- Encloses the belt drive on the right side of a robot's wrist, which is pushed into parcel containers and gets knocked.
- Datum: the fork's flat rim; u backward from the wrist axis, v up, heights outward.
- Rim: a band round two 67 mm radii, centres at u 0 and 240, 11 mm wide, with a gasket that squeezes to 0.8 mm.
- M4 threads, 12.5 deep, at (-43.5, ±43.5), (132, ±61.5) and (283.5, ±43.5).
- Inside: pulleys of 36 mm at u 0 and 232.5 with a belt between them; their screw heads reach height 30.2.
- Also inside, flat on the fork: the motor's plate, 72 mm along u and 94 mm along v, with its middle at u 232.5. It is 4 mm thick, its screw heads reach height 8, and it slides 2 mm each way to tension the belt.
- Nothing may stand more than 50 mm above the rim.
- Paper dust outside, dry inside.
- To be removed for belt service; 300 a year.

Knocks against containers rule out a thin plastic shell, and the domed shape would need a press tool in sheet. At 300 a year a sand casting with a faced rim is the simpler way.

The shell is 39 mm deep with a 4 mm wall. On the squeezed gasket its inside lies at 35.8, which is 5.6 mm above the screw heads, and its outside at 39.8. The sides lean in 6° and the outer edge is rounded 28 mm. The pattern draws easily, and the cover slides off an obstacle instead of catching on it.

Six round bosses, 19 mm across, stand inside at the screws. The rear two stay 3 mm clear of the motor's plate when it is slid fully back. Each is spot-faced down to a thickness of 6 mm, so short M4 screws clamp solid metal close to the gasket and the heads lie sunk in the dome. The part stays as cast, faced, drilled and painted, because it carries no drive load.

The model, in CadQuery:

```python
"""Right wrist cover. z = 0 is its own faced rim, which lies on the gasket, 0.8 mm above the fork's rim."""

import math
import cadquery as cq

CLEAR = {3: 3.4, 4: 4.5, 5: 5.5, 6: 6.6, 8: 9, 10: 11, 12: 13.5, 16: 18}
DRAFT = 1.0


def polar(r, angle):
    return r * math.cos(math.radians(angle)), r * math.sin(math.radians(angle))


FORK_R = 67
FORK_LONG = 240
LID_R, LID_MIDDLE = FORK_R - 5.5, 132
LID_POINTS = [polar(LID_R, 135), polar(LID_R, 225), (LID_MIDDLE, -LID_R), *[(FORK_LONG + polar(LID_R, a)[0], polar(LID_R, a)[1]) for a in (-45, 45)], (LID_MIDDLE, LID_R)]
RIGHT_LID = (39, 28, 6)
LID_WALL = 4
LID_GRIP = 6


def lid_dome(lid, wall):
    depth, edge, lean = lid
    r = FORK_R - wall
    return (
        cq.Workplane("XY")
        .center(FORK_LONG / 2, 0)
        .slot2D(FORK_LONG + 2 * r, 2 * r)
        .extrude(depth - wall, taper=lean)
        .faces(">Z")
        .edges()
        .fillet(edge - wall)
    )


def lid_casting(lid):
    bosses = cq.Workplane("XY").pushPoints(LID_POINTS).circle(19 / 2).extrude(lid[0], taper=-2 * DRAFT)
    room = lid_dome(lid, LID_WALL).cut(bosses)
    return lid_dome(lid, 0).cut(room)


lid = RIGHT_LID

seats = cq.Workplane("XY").workplane(offset=LID_GRIP).pushPoints(LID_POINTS).circle(12 / 2).extrude(40)
holes = cq.Workplane("XY").pushPoints(LID_POINTS).circle(CLEAR[4] / 2).extrude(LID_GRIP)

cover = lid_casting(lid).cut(seats).cut(holes)

result = cover
```
